- Carries a motor at the end of a drone's arm; 480 a year.
- Datum: centre of the motor face, x outward along the arm, z up.
- Motor: M3 holes on a 19 mm circle or a 25 mm square, both on the diagonals; its shaft end needs 8.5 mm of room. The screws must not work loose.
- Arm tube: 25 x 23 mm, axis at z = -18.5, ending at x = -26, with a 2.5 mm hole in its underside at x = -42. It must be replaceable.
- A separate cover closes the underside, sloping from z = -34 at x = -25.5 to z = -9.5 at x = 21.5. Its M3 screws meet the mount at (-30, ±19.5, -30) and (14, 0, -6). It is open round the tube clamp, whose lug may reach below it: 27 mm wide, from x = -34.4 to -23.8.
- Three motor leads come down at the outer end to the buyer's speed controller; their joints need room. The controller's supply leads run through the mount and the tube, and their XT60 plug must pass.
- Load: 29.4 N up, and about 0.6 N m of motor torque.

Creep under the motor screws decides the deck. Its eight 5 mm holes take headed metal sleeves, 4 mm long, which carry the clamping force instead of the nylon. Over the hollow, the deck is 4 mm thick along a diagonal cross through these holes, and 1.6 mm between the cross's arms.

Below it a hollow wedge, open underneath, gives room for the lead joints. A notch at the tip lets the leads down. PA12 powder printing makes the hollow and the clamp inside it in one piece.

The tube runs through a 31 mm collar, 31 mm long, into a band clamp inside the wedge. One M3 screw draws the band tight, and a gap of 0.8 mm frees it from the heel wall so that it can close. A jig holds the motor face square while the band is tightened. A key screw from below enters the tube's hole and stops the mount from turning further if the band slips; its 2 mm dog point has 0.25 mm of play each way there, just over 1°. A spine ties the collar's top to the deck.

The part in FreeCAD (millimetres):

```python
"""Motor mount."""

import FreeCAD as App
import Part
from FreeCAD import Vector
from math import copysign, cos, radians, sin

M3_CLEAR = 3.4
M3_WASHER_ROOM = 7.4
M3_NUT_AF = 5.5
NUT_PLAY = 0.2
M3_INSERT_D = 4                     # heat-set brass inserts
INSERT_HOLE = 5.6                   # depth for an insert 4 long
PLAY = 0.3                          # between printed faces that pass each other
LEAD_IN = 0.5
CLAMP_PLAY = 0.2                    # a tube in its clamp, before the screws are drawn up
CLAMP_GAP = 1.6                     # the slit of a clamp, likewise
PINCH_AT, PINCH_OFF = 5, 3          # the screw, from the mouth and from the tube
PINCH_R = 4.5
PINCH_W, TRAP_DEPTH = 14, 2.5       # between washer and nut
KEY_L = 4
KEY_HOLE_D = 2.5                    # through clamp and tube; the screw forms its thread in the nylon, which locks it
MOUNT_RELIEF = (4, 22, 1.5)
TUBE_D = 25
WIRE_WAY_D = 20                     # passes an XT60 plug
MOUNT_TIP, MOUNT_HEEL, MOUNT_W, MOUNT_H = 26, -36, 48, 34
DECK_T, DECK_SKIN, TIP_R = 4, 1.6, 4
NOTCH_MOUTH, NOTCH_ROOT, NOTCH_DEPTH = 16, 9, 4
TUBE_DROP = 18.5                    # motor face to tube axis
COLLAR_D, COLLAR_END = 31, -67
TONGUE_W, TONGUE_END, SPINE_W = 30, -46, 3
MOUNT_WALL, HEEL_WALL = 1.2, 1.6
GUSSET_X, GUSSET_SET_BACK = -25.5, 2
COVER_TIP, COVER_TIP_Z, COVER_RIM, COVER_LIP = 21.5, -9.5, 4, 3
COVER_FLOOR = 1
HEEL_SCREWS, HEEL_BOSS_Z = ((-30, -19.5), (-30, 19.5)), COVER_RIM - MOUNT_H
TIP_SCREW, TIP_BOSS_Z = (14, 0), -6
MOUNT_SEAT = -26                    # the tube ends inside the wedge, in a band clamp that hangs on a saddle under the deck
BAND_WALL = 2
BAND_GAP = 0.8
BAND_SADDLE = (14, 7)
MOUNT_KEY_X, MOUNT_KEY_BOSS_D = -42, 7   # under the collar
MOTOR_PCD, MOTOR_SQUARE, MOTOR_RELIEF_D = 19, 25, 8.5   # M3 outrunner patterns: 19 mm circle and 25 mm square
LIMITER_D = 5
DECK_RIB_W = 8.5                    # a cross under the deck, through the motor holes
BOSS_D = 7.6


def turned(x, y, angle):
    a = radians(angle)
    return x * cos(a) - y * sin(a), x * sin(a) + y * cos(a)


def grid(across, along):
    return [(i * across / 2, j * along / 2) for i in (-1, 1) for j in (-1, 1)]


MOTOR_HOLES = [*(turned(MOTOR_PCD / 2, 0, a) for a in (45, 135, 225, 315)), *grid(MOTOR_SQUARE, MOTOR_SQUARE)]


def block(start, end, width, bottom, top):
    """A box from start to end along x, centred on y = 0."""
    return Part.makeBox(end - start, width, top - bottom, Vector(start, -width / 2, bottom))


def prism(points, direction):
    return Part.Face(Part.makePolygon(points + points[:1])).extrude(direction)


def bolt_room(width, hole_d, head_d):
    """Room for a bolt along z through so much plastic: a seat for its head at +z, and a trap for its nut at -z."""
    hole = Part.makeCylinder(hole_d / 2, width, Vector(0, 0, -width / 2))
    head = Part.makeCylinder(head_d / 2, PINCH_W, Vector(0, 0, width / 2))
    corner = (M3_NUT_AF + NUT_PLAY) / 2 / cos(radians(30))
    nut = prism([Vector(*turned(corner, 0, a), -width / 2 - PINCH_W) for a in range(30, 390, 60)], Vector(0, 0, PINCH_W))
    return hole.multiFuse([head, nut])


def pinch_place(tube_d):
    """The screw of a pinch clamp whose mouth lies at z = 0 and opens toward +z, with its lug toward +x."""
    return App.Placement(Vector(tube_d / 2 + PINCH_OFF, 0, -PINCH_AT), App.Rotation(Vector(1, 0, 0), -90))


def pinch_lug(tube_d):
    reach, z = tube_d / 2 + PINCH_OFF, -PINCH_W / 2 - TRAP_DEPTH
    end = Part.Arc(Vector(0, -PINCH_R, z), Vector(PINCH_R, 0, z), Vector(0, PINCH_R, z)).toShape()
    sides = Part.makePolygon([
        Vector(0, PINCH_R, z), Vector(-reach, PINCH_R, z), Vector(-reach, -PINCH_R, z), Vector(0, -PINCH_R, z)])
    lug = Part.Face(Part.Wire([end, *sides.Edges])).extrude(Vector(0, 0, PINCH_W + TRAP_DEPTH))
    return lug.transformed(pinch_place(tube_d).toMatrix())


def tube_seat(tube_d, depth, relief):
    """A parallel bore with a lead-in at z = 0."""
    r = (tube_d + CLAMP_PLAY) / 2
    start, end, deep = relief
    bore = Part.makeCylinder(r, depth, Vector(0, 0, -depth))
    return bore.multiFuse([
        Part.makeCone(r, r + LEAD_IN, LEAD_IN, Vector(0, 0, -LEAD_IN)),
        Part.makeCone(r, r + deep, deep, Vector(0, 0, -end)),
        Part.makeCylinder(r + deep, end - start - 2 * deep, Vector(0, 0, deep - end)),
        Part.makeCone(r + deep, r, deep, Vector(0, 0, -start - deep)),
    ])


def cover_slope(x, above=0):
    """Height of the mount's sloping underside at x, or of a line that lies so far above it."""
    return -MOUNT_H + (x - GUSSET_X) * (MOUNT_H + COVER_TIP_Z) / (COVER_TIP - GUSSET_X) + above


LIP_X, HEEL_INSIDE, GUSSET_Y = COVER_TIP - COVER_LIP, MOUNT_HEEL + HEEL_WALL, MOUNT_W / 2 - GUSSET_SET_BACK
BAND_X, BAND_W = HEEL_INSIDE + BAND_GAP + PINCH_R, 2 * PINCH_R
BAND_MOUTH = App.Placement(Vector(BAND_X + PINCH_AT, 0, -TUBE_DROP), App.Rotation(Vector(0, 1, 0), 90))   # its x is down
COLLAR_MOUTH = App.Placement(
    Vector(COLLAR_END, 0, -TUBE_DROP), App.Rotation(Vector(0, -1, 0), Vector(0, 0, 1), Vector(-1, 0, 0)))   # its y is up


def hollow(bottom, top):
    """The room between the gussets, round the bosses for the cover's screws."""
    room = block(HEEL_INSIDE, LIP_X, 2 * (GUSSET_Y - MOUNT_WALL), bottom, top)
    for x, y in HEEL_SCREWS:
        corner = Vector(x - 1.5 * BOSS_D, y + copysign(BOSS_D / 2, y) - BOSS_D, bottom)
        boss = Part.makeBox(2 * BOSS_D, 2 * BOSS_D, top - bottom, corner)
        upright = [e for e in boss.Edges if e.BoundBox.ZLength > (top - bottom) / 2]
        room = room.cut(boss.makeFillet(BOSS_D / 2, upright))
    return room


lug, seat, screw = pinch_lug(TUBE_D), tube_seat(TUBE_D, MOUNT_SEAT - COLLAR_END, MOUNT_RELIEF), bolt_room(PINCH_W, M3_CLEAR, M3_WASHER_ROOM)

# Gussets, set back from the sides; the cover's rims lap them
gussets = block(MOUNT_HEEL, LIP_X - PLAY, 2 * GUSSET_Y, HEEL_BOSS_Z, 0)
gussets = gussets.cut(prism([
    Vector(MOUNT_HEEL, -MOUNT_W / 2, cover_slope(MOUNT_HEEL, COVER_FLOOR + PLAY)),
    Vector(MOUNT_TIP, -MOUNT_W / 2, cover_slope(MOUNT_TIP, COVER_FLOOR + PLAY)),
    Vector(MOUNT_TIP, -MOUNT_W / 2, -2 * MOUNT_H),
    Vector(MOUNT_HEEL, -MOUNT_W / 2, -2 * MOUNT_H),
], Vector(0, MOUNT_W, 0)))

# Deck and heel
deck = block(MOUNT_HEEL, MOUNT_TIP, MOUNT_W, -DECK_T, 0)
deck = deck.makeFillet(TIP_R, [
    e for e in deck.Edges
    if e.CenterOfMass.x > MOUNT_TIP - 0.1 and abs(e.CenterOfMass.y) > MOUNT_W / 2 - 0.1])
deck = deck.cut(prism([
    Vector(MOUNT_TIP, NOTCH_MOUTH / 2, -DECK_T),
    Vector(MOUNT_TIP - NOTCH_DEPTH, NOTCH_ROOT / 2, -DECK_T),
    Vector(MOUNT_TIP - NOTCH_DEPTH, -NOTCH_ROOT / 2, -DECK_T),
    Vector(MOUNT_TIP, -NOTCH_MOUTH / 2, -DECK_T),
], Vector(0, 0, DECK_T)))
mount = gussets.fuse(deck)
for end, depth in ((GUSSET_X, -HEEL_BOSS_Z), (HEEL_INSIDE, MOUNT_H)):
    mount = mount.fuse(block(MOUNT_HEEL, end, MOUNT_W, -depth, 0))
mount = mount.removeSplitter()

# Hollow, open below, round the bosses for the cover's screws
mount = mount.cut(hollow(-MOUNT_H, -DECK_T))
for end, half in ((GUSSET_X, GUSSET_Y), (GUSSET_X - MOUNT_WALL, MOUNT_W / 2)):
    mount = mount.cut(block(HEEL_INSIDE, end, 2 * (half - MOUNT_WALL), HEEL_BOSS_Z + INSERT_HOLE, -DECK_T))
pockets = hollow(-DECK_T, -DECK_SKIN)
for angle in (45, -45):
    rib = block(-MOUNT_W, MOUNT_W, DECK_RIB_W, -DECK_T, -DECK_SKIN)
    pockets = pockets.cut(rib.rotated(Vector(0, 0, 0), Vector(0, 0, 1), angle))
mount = mount.cut(pockets)
mount = mount.fuse(Part.makeCylinder(BOSS_D / 2, -TIP_BOSS_Z, Vector(*TIP_SCREW, TIP_BOSS_Z))).removeSplitter()

# Collar, and the tongue and spine that tie it to the deck
collar_foot, along = Vector(COLLAR_END, 0, -TUBE_DROP), Vector(1, 0, 0)
collar = Part.makeCylinder(COLLAR_D / 2, MOUNT_HEEL - COLLAR_END, collar_foot, along)
collar = collar.fuse(block(COLLAR_END, MOUNT_HEEL, SPINE_W, -TUBE_DROP, 0))
collar = collar.fuse(block(TONGUE_END, MOUNT_HEEL, TONGUE_W, -TUBE_DROP, 0))
mount = mount.fuse(collar).removeSplitter()
inside = block(TONGUE_END + MOUNT_WALL, HEEL_INSIDE, TONGUE_W - 2 * MOUNT_WALL, -TUBE_DROP, -DECK_SKIN)   # hollow from the inside
inside = inside.cut(Part.makeCylinder(COLLAR_D / 2, HEEL_INSIDE - COLLAR_END, collar_foot, along))
inside = inside.cut(block(COLLAR_END, HEEL_INSIDE, SPINE_W, -TUBE_DROP, 0))
mount = mount.cut(inside)

# Band clamp, which draws the tube up against the top of its seat
band = Part.makeCylinder(
    (TUBE_D + CLAMP_PLAY) / 2 + BAND_WALL, BAND_W, Vector(BAND_X - BAND_W / 2, 0, -TUBE_DROP), along)
saddle_w, saddle_h = BAND_SADDLE
band = band.fuse(block(HEEL_INSIDE, HEEL_INSIDE + BAND_GAP + BAND_W, saddle_w, -saddle_h, 0))
band = band.fuse(lug.transformed(BAND_MOUTH.toMatrix()))
mount = mount.fuse(band).removeSplitter()
mount = mount.cut(screw.transformed((BAND_MOUTH * pinch_place(TUBE_D)).toMatrix()))
slit_l = BAND_W + BAND_GAP
mount = mount.cut(block(BAND_X - slit_l / 2, BAND_X + slit_l / 2, CLAMP_GAP, -TUBE_DROP - TUBE_D, -TUBE_DROP))

# Key screw, tube seat and lead way
key_z = -TUBE_DROP - TUBE_D / 2
mount = mount.fuse(Part.makeCylinder(MOUNT_KEY_BOSS_D / 2, KEY_L, Vector(MOUNT_KEY_X, 0, key_z - KEY_L))).removeSplitter()
mount = mount.cut(Part.makeCylinder(KEY_HOLE_D / 2, 2 * KEY_L, Vector(MOUNT_KEY_X, 0, key_z - KEY_L)))
mount = mount.cut(seat.transformed(COLLAR_MOUTH.toMatrix()))
way_end, back = Vector(BAND_X + BAND_W / 2, 0, -TUBE_DROP), Vector(-1, 0, 0)
mount = mount.cut(Part.makeCylinder(WIRE_WAY_D / 2, BAND_W, way_end, back))
mount = mount.cut(Part.makeCone(WIRE_WAY_D / 2 + LEAD_IN, WIRE_WAY_D / 2, LEAD_IN, way_end, back))

# Insert holes; those at the heel run through
mount = mount.cut(Part.makeCylinder(M3_INSERT_D / 2, -TIP_BOSS_Z - 1.2, Vector(*TIP_SCREW, TIP_BOSS_Z)))
for x, y in HEEL_SCREWS:
    mount = mount.cut(Part.makeCylinder(M3_INSERT_D / 2, 2 * MOUNT_H, Vector(x, y, -MOUNT_H)))

# Motor face
mount = mount.cut(Part.makeCylinder(MOTOR_RELIEF_D / 2, 2 * MOUNT_H, Vector(0, 0, -MOUNT_H)))
for x, y in MOTOR_HOLES:
    mount = mount.cut(Part.makeCylinder(LIMITER_D / 2, 2 * MOUNT_H, Vector(x, y, -MOUNT_H)))

result = mount
Part.show(result)
```
